A small bracelet clasp has a hollow half and a half with a spring tongue. Both mouths are 3.8 mm wide and 2.6 mm high outside, with 0.8 mm corners and 0.3 mm walls. Design one plate that closes either mouth and lets the tongue through. It is hard soldered on.

From the mouth's centre, y toward the wrist: the tongue's blade is 2.4 mm wide and lies from y = 0.7 to 1.0 mm. A leaf 2.0 mm wide springs away from it. Where it latches, the leaf's outer face stands at y = -0.97 mm, and a finger can press it in by up to 0.5 mm. In front of that point it narrows to a tab 1.0 mm wide, which runs on outward.

The hollow half's plate must hold the leaf's two shoulders against a 30 N pull, and free them when the leaf is pressed. Two per clasp, 40,000 a year.

The window follows the tongue in three steps, each 0.1 mm wider than what runs in it. The blade gets 2.5 mm, the leaf 2.1 mm and the tab 1.1 mm. The widest step guides the blade along the wrist side.

The leaf's step ends at y = -0.65 mm. The leaf therefore catches by 0.32 mm and comes free before its 0.5 mm of travel is used up. The tab's step goes on to y = -1.0 mm. Beside it stand two ledges, each 0.5 mm wide and 0.35 mm high, which hold the leaf's shoulders.

At 30 N each ledge takes 15 N. It joins the plate along two sides, 0.85 mm in all, so at 0.3 mm thickness the shear is 59 MPa. I choose phosphor bronze, pierced and blanked in a die, and gilded after soldering. The outline matches the mouth.

CAD program (CadQuery, mm):

```python
"""Mouth plate."""

import cadquery as cq

SHEET = 0.3  # thickness of this plate and of the mouths' walls
RUN = 0.1
CLASP_H = 3.8
CLASP_W = 2.6
CLASP_R = 0.8
TONGUE_W = 2.4
LEAF_W = 2
LEDGE_H = 0.35
TAB_W = 1

plate = (
    cq.Workplane("XY")
    .box(CLASP_H, CLASP_W, SHEET, centered=(True, True, False))
    .edges("|Z")
    .fillet(CLASP_R)
)

# The tongue runs in the widest step of the window; the leaf catches behind the ledges beside its tab
for width, height in ((TONGUE_W, SHEET + RUN), (LEAF_W, CLASP_W - 2 * SHEET - LEDGE_H), (TAB_W, CLASP_W - 2 * SHEET)):
    step = cq.Workplane("XY", origin=(0, CLASP_W / 2 - SHEET - height, 0)).box(
        width + RUN, height, SHEET, centered=(True, False, False)
    )
    plate = plate.cut(step)

result = plate
```
